- Holds and tilts the mirror that turns a camera's view inside a laser welding head, so that the crosshair can be set on the weld spot.
- Datum: the centre of the mirror's recess, in a slanted face, 75 × 58 mm, on the camera's elbow block. It lies 0.7 off the face's own middle, along the long side.
- Mirror: Ø38 × 3, glued to the underside at the centre, lying in a Ø39 recess.
- Seal: an O-ring, 46 × 2.5, in a groove round the recess. It keeps dust out and pushes the plate off the face by 0.6 at mid-setting.
- Threads in the block: four M3, at ±18 along the long side and ±23 along the short one.
- Adjustment: at least 0.8° each way about both directions.
- 300 a year, in fume.

The O-ring already acts as a spring, so this can be a plain flat plate with four screws. Tightening one side and easing the other tilts it.

The outline is 68 × 58 mm. Tipped about its centre, the short edge uses up the 0.6 mm gap at 0.6 / 34 = 1.0°, and the long one at 0.6 / 29 = 1.2°. Both are more than asked, for a tilt about one direction at a time. Tipped equally about both at once, a corner touches first, at 0.6 / (34 + 29) = 0.55° about each.

I make it 4 mm thick so that the screws tilt it instead of bowing it, which would strain the glued glass. The holes are 3.4 mm, and that play lets the screws stay straight while the plate leans. They lie just outside the O-ring's groove, so the seal is unbroken.

It is cut by laser from 6061-T6 sheet with 2 mm corner radii, then tumbled and anodised. No face needs machining, because the adjustment takes up any error in the sheet.

CAD program (OpenSCAD, mm):

```openscad
// Mirror plate. The origin is the centre of its underside, 0.6 off the block's face at mid-setting; x runs along the long side, and z away from the block.

$fn = 96;

eps = 0.01;

clear_3 = 3.4;
elbow_deep = 58;
mirror_plate = [68, elbow_deep, 4];
corner_radius = 2;
mirror_bolts = four(18, 23);

function four(u, v) = [[u, v], [-u, v], [-u, -v], [u, -v]];

module oblong(size, radius) {
    offset(r = radius)
        square([size[0] - 2 * radius, size[1] - 2 * radius], center = true);
}

difference() {
    linear_extrude(mirror_plate[2])
        oblong(mirror_plate, corner_radius);

    for (p = mirror_bolts)
        translate([p[0], p[1], -eps])
            cylinder(d = clear_3, h = mirror_plate[2] + 2 * eps);
}
```
